A desk clock has a plain, colourful epoxy dial with no printing on it. It needs hour marks that can be read from 3 m, yet hide as little of the dial as possible.

Requirements, measured from the dial's centre and front surface:
- The dial is flat out to a diameter of 120.8 mm. The marks stay on it for good.
- The hour hand sweeps a radius of 37 mm, 5.6 mm above the surface. The minute hand sweeps 43 mm, 7.4 mm above it. Keep at least 1 mm below both.
- Twelve must be recognisable at a glance, and three, six and nine must differ from the other hours.
- All marks must be centred together within 0.3 mm.
- Rooms are at 10 to 35 °C. The dial's epoxy expands by about 60 millionths per kelvin.
- The marks should look like gold.

Yearly need: 300 sets.

Separate marks would each have to be placed within 0.3 mm. I join them into one piece: two circles, 118.5 and 99 mm across, linked by the hour bars. It is centred once and glued.

The material is 1 mm gold mirror acrylic. It expands almost as epoxy does, so over 25 K the two differ by about 0.03 mm across the ring. Brass would differ by 0.12 mm and strain the glue. Laser cutting suits the sheet and needs no tool.

Bands and bars are 2 mm wide. That is 2.3 minutes of arc at 3 m, and twice the sheet's thickness, so the webs survive handling. The whole ring covers about 14 percent of the flat face.

Eight hours have short bars between the circles. Three, six and nine run inward to a radius of 41.5 mm, and twelve has two such bars 2.3 mm apart. The minute hand passes over their ends with 6.4 mm to spare.

The part in OpenSCAD (millimetres):

```openscad
// Marker ring.

$fn = 360;

ring_d = 118.5;
inner_ring_d = 99;
ring_t = 1;
band = 2;
long_bar_r = 41.5;
twelve_pitch = 4.3;

outer = (ring_d - band) / 2;
inner = (inner_ring_d - band) / 2;
short_mid = (outer + inner) / 2;
long_mid = (outer + long_bar_r) / 2;

module band_ring(d) {
    difference() {
        circle(d = d);
        circle(d = d - 2 * band);
    }
}

linear_extrude(ring_t) {
    band_ring(ring_d);
    band_ring(inner_ring_d);

    // short hour bars
    for (first = [30, 60], turn = [0 : 90 : 270])
        rotate(first + turn)
            translate([short_mid, 0])
                square([outer - inner, band], center = true);

    // nine, six and three
    for (angle = [180, 270, 360])
        rotate(angle)
            translate([long_mid, 0])
                square([outer - long_bar_r, band], center = true);

    // twelve
    for (x = [-twelve_pitch / 2, twelve_pitch / 2])
        translate([x, long_mid])
            square([band, outer - long_bar_r], center = true);
}
```
